A ratchet strap is tightened by pumping a handle, and this is the piece that the hand holds. It fills the 94 mm between two steel arms and sits on an 11 mm steel pin, knurled in the middle, which is pushed through from one end. It must stay put on the pin when a wet or greasy glove pulls with 500 N.

The arms' ends are rounded to 10.5 mm radius about the pin. The palm bears on the side away from the spool, and the fingers close round the side toward it. Marketing wants a smooth field for a badge on the upper face, at least 30 x 12 mm. Sun, rain and salt are normal. Annual need: 200,000.

The steel pin takes the bending, so the grip can be a moulded sleeve of black polypropylene, which does not mind water or salt. The section is a rounded square, 22.5 x 20 mm over the ribs: it fills the hand and, unlike a round one, resists twisting in it.

Seventeen ribs, 2 mm high with tapered sides, give hold to a wet glove. They swell by up to 1.5 mm toward the palm and wave slightly under the fingers. The two mould halves part along the flanks, so the ribs draw out freely.

Only the middle 16 mm of the bore is tight, at 10.9 mm on the 11 mm pin. From there it opens with 0.5° of draft to each end, so core pins can withdraw and the steel pin enters easily. The wall between the ribs is about 2.1 to 2.5 mm above and below the bore. The badge field is 32 x 13 mm, with a shallow sunk panel.

CAD program (CadQuery, mm):

```python
"""Grip."""

from math import radians, tan
import cadquery as cq

GRIP_PIN_D = 11
GRIP_L, GRIP_W, GRIP_H, GRIP_CORNER_R, GRIP_CROWN = 94, 22.5, 20, 7, 1.3
RIBS, RIB_W, RIB_H, RIB_TAPER, RIB_EDGE_R, FINGER_WAVE = 17, 5.2, 2, 1, 1.5, (1.2, 0.6, 0, 0.6)
GRIP_SWELL = 1.5                        # toward the palm, in the middle
BADGE_L, BADGE_W = 32, 13
PANEL_L, PANEL_W, PANEL_BOW, PANEL_DEPTH = 27, 7, 1.5, 0.4              # sunk in the badge field
GRIP_SEAT_L, PRESS_FIT, DRAFT = 16, 0.1, 0.5


def grip_section(inset=0, wave=0, swell=0):
    """A rounded square with crowned flanks; the flank toward the spool swells between the fingers."""
    front, back, top = -GRIP_W / 2 + inset - wave, GRIP_W / 2 - inset + swell, GRIP_H / 2 - inset
    return (
        cq.Sketch()
        .arc((back - GRIP_CROWN, -top), (back, 0.0), (back - GRIP_CROWN, top))
        .segment((back - GRIP_CROWN, top), (front + GRIP_CROWN, top))
        .arc((front + GRIP_CROWN, top), (front, 0.0), (front + GRIP_CROWN, -top))
        .segment((front + GRIP_CROWN, -top), (back - GRIP_CROWN, -top))
        .assemble()
        .vertices()
        .fillet(GRIP_CORNER_R - inset)
    )


def grip_bore():
    """One half of the bore: a tight seat on the pin's knurl in the middle, and draft from there to the end."""
    r, flare = (GRIP_PIN_D - PRESS_FIT) / 2, (GRIP_L - GRIP_SEAT_L) / 2 * tan(radians(DRAFT))
    return (
        cq.Workplane("XY")
        .polyline([
            (0, 0),
            (GRIP_L / 2, 0),
            (GRIP_L / 2, r + PRESS_FIT + flare),
            (GRIP_SEAT_L / 2 + 1, r + PRESS_FIT),
            (GRIP_SEAT_L / 2, r),
            (0, r),
        ])
        .close()
        .revolve(360, (0, 0, 0), (1, 0, 0))
    )


def grip_rib(k):
    """The k-th rib from the middle."""
    x = k * (GRIP_L - RIB_W) / (RIBS - 1)
    section = grip_section(wave=FINGER_WAVE[k % len(FINGER_WAVE)], swell=GRIP_SWELL * (1 - (k / (RIBS // 2)) ** 2))
    return (
        cq.Workplane("YZ")
        .workplane(offset=x - RIB_W / 2)
        .placeSketch(section)
        .extrude(RIB_W, clean=False)
        .faces("|X")
        .edges()
        .chamfer(RIB_TAPER, 2 * RIB_H)
        .edges()
        .filter(lambda e: abs(abs(e.Center().x - x) - RIB_W / 2 + RIB_TAPER) < 0.01)
        .fillet(RIB_EDGE_R)
    )


grip = cq.Workplane("YZ").placeSketch(grip_section(inset=RIB_H)).extrude(GRIP_L / 2)
for k in range(RIBS // 2 + 1):
    grip = grip.union(grip_rib(k))

# The badge field widens downward by 3 degrees
flare = 2 * RIB_H * tan(radians(3))
badge_top = cq.Sketch().rect(BADGE_L, BADGE_W).vertices().fillet(2)
badge_foot = cq.Sketch().rect(BADGE_L + 2 * flare, BADGE_W + 2 * flare).vertices().fillet(2 + flare)
badge = (
    cq.Workplane("XY", origin=(0, 0, GRIP_H / 2 + 0.1))
    .placeSketch(badge_top, badge_foot.moved(cq.Location(cq.Vector(0, 0, -2 * RIB_H))))
    .loft()
)

panel = (
    cq.Workplane("XY", origin=(0, 0, GRIP_H / 2 + 0.1))
    .moveTo(-PANEL_L / 2, PANEL_W / 2)
    .threePointArc((0, PANEL_W / 2 + PANEL_BOW), (PANEL_L / 2, PANEL_W / 2))
    .lineTo(PANEL_L / 2, -PANEL_W / 2)
    .threePointArc((0, -PANEL_W / 2 - PANEL_BOW), (-PANEL_L / 2, -PANEL_W / 2))
    .close()
    .extrude(-PANEL_DEPTH)
)

# One half, bored and mirrored
half_space = cq.Workplane("XY").box(GRIP_L, 2 * GRIP_W, 2 * GRIP_H, centered=(False, True, True))
result = (
    grip.union(badge)
    .cut(panel)
    .intersect(half_space)
    .cut(grip_bore())
    .mirror("YZ", union=True)
)
```
